At the rear of each of a survey drone's two booms, one piece has to join the main boom, a lift motor and the thinner tail boom. Datum is the motor's vertical axis where it crosses the booms' common axis; y points toward the wing. A 22 mm carbon tube arrives from the wing side and a 16 mm tube leaves the other way. The motor hangs below by four M3 screws on a 25 mm circle, and its leads rise at y 21 through a boot 9.6 mm across. Servo leads must pass from tube to tube.

A fairing closes round the joint with a 26 mm hole at y 78 and a 20 mm hole at y −70. The fairing's top is held by one M3 screw, which comes down the motor's axis into a thread in this piece. The motor pulls up with 65 N while the tail lifts with 15 N, 467 mm behind the motor. The rotor must sit level. We need 120 a year.

Flat motor seat, true bores and bending from the tail call for metal, and 120 a year suits milling from 6061-T6 bar.

The middle is a channel 36 mm wide, with a 4 mm floor for the motor and 6 mm side walls. It is open on top, so leads run along it and drop through a 12 mm hole to the motor. Its 4.2 mm corners let an 8 mm cutter pass.

Each tube is bonded at least two diameters deep: 44 mm for the large one, 36 mm for the small one. The sleeves are 1.7 mm thick less the glue gap, and pass through the fairing's holes with 0.3 mm all round. A 3 mm cross pin at y 42 and −42 fixes each tube's angle, and so the rotor's level.

The weakest section is where the large bore breaks into the channel and only the side walls remain. There 9.7 N m over 275 mm³ gives 35 MPa, against a yield of about 240 MPa.

CAD program (build123d, mm):

```python
"""Rear motor mount."""

import math
from collections import namedtuple
from build123d import *

PORT = (1, 0, 0)
UP = (0, 0, 1)
DOWN = (0, 0, -1)
CUT = Mode.SUBTRACT
BOND = 0.1
CLEAR = {2: 2.4, 3: 3.4, 4: 4.5, 5: 5.5}  # clearance holes
BOOM_D = 22
TAIL_BOOM_D = 16
Motor = namedtuple("Motor", "bell base height stator stack bearing shaft")
LIFT_MOTOR = Motor(60, 52, 27, 53, 13, (8, 16, 5), 4)  # bearing: bore, outside, width
MOTOR_DROP = 4
MOTOR_PCD = 25
MOUNT_HALF = 18
MOUNT_TOP = 7
MOUNT_WALL = 6
MOUNT_NECK = 35
MOUNT_STOP = 33
MOUNT_EARS = 48
MOUNT_RING = 1.7
MOUNT_SOCKETS = ((1, BOOM_D, 77), (-1, TAIL_BOOM_D, 69))  # way, tube, end: each tube is bonded two diameters deep
CROSS_PIN = (3, 30)
CROSS_PIN_Y = 42


def seat(x, y, z, way=UP):
    """Where a screw, insert or hole starts; way points out of the work."""
    return Location(Plane((x, y, z), z_dir=way))


def raised(seats, height):
    return [s * Pos(0, 0, height) for s in seats]


def within(frames, seats):
    return [f * s for f in frames for s in seats]


def block(x0, x1, y0, y1, z0, z1, mode=Mode.ADD, at=Location()):
    with Locations(at * Pos((x0 + x1) / 2, (y0 + y1) / 2, (z0 + z1) / 2)):
        Box(abs(x1 - x0), abs(y1 - y0), abs(z1 - z0), mode=mode)


def bosses(seats, d, length, mode=Mode.ADD):
    with Locations(*seats):
        Cylinder(d / 2, length, align=(Align.CENTER, Align.CENTER, Align.MAX), mode=mode)


def holes(seats, d, depth, above=0):
    bosses(raised(seats, above), d, depth + above, CUT)


MOTOR_SEATS = [Rot(0, 0, 45 + 90 * k) * seat(MOTOR_PCD / 2, 0, 0, DOWN) for k in range(4)]
LIFT_BASE = Pos(0, 0, -MOTOR_DROP) * Rot(0, 180, 0)
CROSS_PINS = [seat(MOUNT_HALF, way * CROSS_PIN_Y, 0, PORT) for way, _, _ in MOUNT_SOCKETS]
MOUNT_FILLET, EAR_FILLET = 4.2, 7.5


def socket_outline(d):
    """A motor mount's socket in x and z: a ring on the bar's section."""
    ring = d / 2 + MOUNT_RING
    with BuildSketch() as outline:
        with Locations((0, (MOUNT_TOP - MOTOR_DROP) / 2)):
            Rectangle(2 * MOUNT_HALF, MOUNT_TOP + MOTOR_DROP)
        Circle(ring)
        fillet([v for v in outline.vertices() if abs(math.hypot(v.X, v.Y) - ring) < 0.01 and abs(v.Y) > 1], EAR_FILLET)
    return outline.sketch


def channel_outline(end):
    """The channel in x and y. It ends at the two sockets."""
    end = min(end + MOUNT_FILLET + 1, MOUNT_NECK)
    with BuildSketch(mode=Mode.PRIVATE) as outline:
        with Locations((0, (MOUNT_NECK - end) / 2)):
            RectangleRounded(2 * (MOUNT_HALF - MOUNT_WALL), MOUNT_NECK + end, MOUNT_FILLET)
    return outline.sketch


LEAD_HOLE = 12


def lead_place(motor):
    return motor.base / 2 - 5


sockets = MOUNT_SOCKETS
bar_end = MOUNT_NECK

with BuildPart() as mount:
    block(-MOUNT_HALF, MOUNT_HALF, -bar_end, MOUNT_NECK, -MOTOR_DROP, MOUNT_TOP)
    for way, d, end in sockets:
        mouth = seat(0, way * end, 0, (0, way, 0))
        extrude(Plane.XZ.offset(-way * MOUNT_NECK) * socket_outline(d), MOUNT_EARS - MOUNT_NECK, dir=(0, way, 0))
        bosses([mouth], d + 2 * MOUNT_RING, end - MOUNT_EARS)
        holes([mouth], d + 2 * BOND, end - MOUNT_STOP)
        with Locations(mouth * Pos(0, 0, -0.25)):
            Cone(d / 2, d / 2 + 0.5, 0.5, mode=CUT)
    extrude(channel_outline(bar_end), MOUNT_TOP, mode=CUT)
    holes(within([LIFT_BASE], MOTOR_SEATS), CLEAR[3], 1, above=MOTOR_DROP)
    holes([Pos(0, lead_place(LIFT_MOTOR), 0)], LEAD_HOLE, MOTOR_DROP)
    holes([Location()], 3, MOTOR_DROP)
    holes(CROSS_PINS[:len(sockets)], CROSS_PIN[0], 2 * MOUNT_HALF)

result = mount.part
```
